A welded stand carries a granite measuring table. This part is one of its four corner legs.

- It fills the 472 mm between a 90 mm square sole plate below and a 4 mm top sheet above, and is welded to both. The sole plate has an M16 hole through its middle for a levelling foot, whose stud reaches 26 mm up into the leg.
- Two pairs of horizontal rails meet it at right angles, on two adjacent faces. They are 60 mm square tubes with 10 mm corner radii, centred 36 and 442 mm above the leg's lower end, and are welded on all round, except for the top sides of the upper pair, which lie against the top sheet.
- Machine and workpiece weigh 500 kg. On an uneven floor two diagonal legs may carry it all, 2,450 N each.
- The stand must not sway when the machine's bridge accelerates.
- Dry indoor use.
- 160 a year.

The load is small, so welding and stiffness choose the section. A rail 60 mm wide needs a flat 60 mm wide to land on. Square tube of 80 mm with 10 mm corner radii has exactly that, and it leaves 5 mm of sole plate all round for the weld.

The wall is 5 mm. The section is then about 1,440 mm², and 2,450 N gives 1.7 MPa. That is far below what S235 bears, but the closed 80 mm box resists sway in both directions and twist as well.

The leg is a plain length sawn square at 472 mm. It needs no holes of its own, since everything that meets it is welded. The top sheet closes its upper end. At the lower end the hole in the sole plate stays open until the welding is done, so that hot air can escape from the tube; the levelling foot goes in afterwards.

The model, in CadQuery:

```python
"""Stand leg."""

import cadquery as cq

STAND_Z = 520
TOP_T = 4
STAND_LEG = 80
TUBE_WALL = 5
TUBE_R = 10
SOLE_T = 16
SOLE_Z = 28
FRAME_Z = STAND_Z - TOP_T
STAND_LEG_L = FRAME_Z - SOLE_Z - SOLE_T


def square_tube(length, width):
    bore = width - 2 * TUBE_WALL
    outer = cq.Workplane("XY").rect(width, width).extrude(length).edges("|Z").fillet(TUBE_R)
    inner = cq.Workplane("XY").rect(bore, bore).extrude(length).edges("|Z").fillet(TUBE_R - TUBE_WALL)
    return outer.cut(inner)


leg = square_tube(STAND_LEG_L, STAND_LEG)

result = leg
```
